- Keeps a small circuit board pressed down on its posts inside a servo, so that it can't rattle.
- Datum: the potentiometer's axis at the board's top face, z up.
- The potentiometer's flat underside is at z 2.2 and reaches x −4.
- Keep clear of a clip that ends at x −3.65, lead holes whose edges start at x −0.4, and solder tags from y 1.47 upward.
- The board extends to y −5.15. Keep clear of its holes for the potentiometer's wires too, which start at x −1.05 and take up y −4.3 to −3.8.
- It must stay on the board while that is fitted from below.
- Static, dry; 200,000 a year.

A pad thicker than the gap acts as the spring, with no clip or screw. At 3 mm free height in a 2.2 mm gap it is squeezed by 27 %, which also absorbs the tolerances of the parts around it.

It measures 3 × 3.6 mm. The 3 mm length fits the 3.25 mm between the clip and the lead holes, and the pad sits toward −y to miss the solder tags. The corners are rounded by 0.5 mm.

Closed-cell foam with adhesive on one face is die cut from sheet. The adhesive holds the pad to the board during assembly.

CAD program (FreeCAD, mm):

```python
"""Foam pad. Drawn free: it is squeezed between potentiometer and board, and keeps the board down on its posts.

Origin: the middle of the face glued to the board, which lies at x -2.1, y -0.7, z 0 from the brief's datum.
"""

import FreeCAD as App
import Part
from FreeCAD import Vector

FOAM_L = 3
FOAM_W = 3.6
FOAM_T = 3
FOAM_R = 0.5

pad = Part.makeBox(FOAM_L, FOAM_W, FOAM_T, Vector(-FOAM_L / 2, -FOAM_W / 2, 0))
upright_edges = [e for e in pad.Edges if e.BoundBox.ZLength > FOAM_T / 2]
pad = pad.makeFillet(FOAM_R, upright_edges)

result = pad
Part.show(result)
```
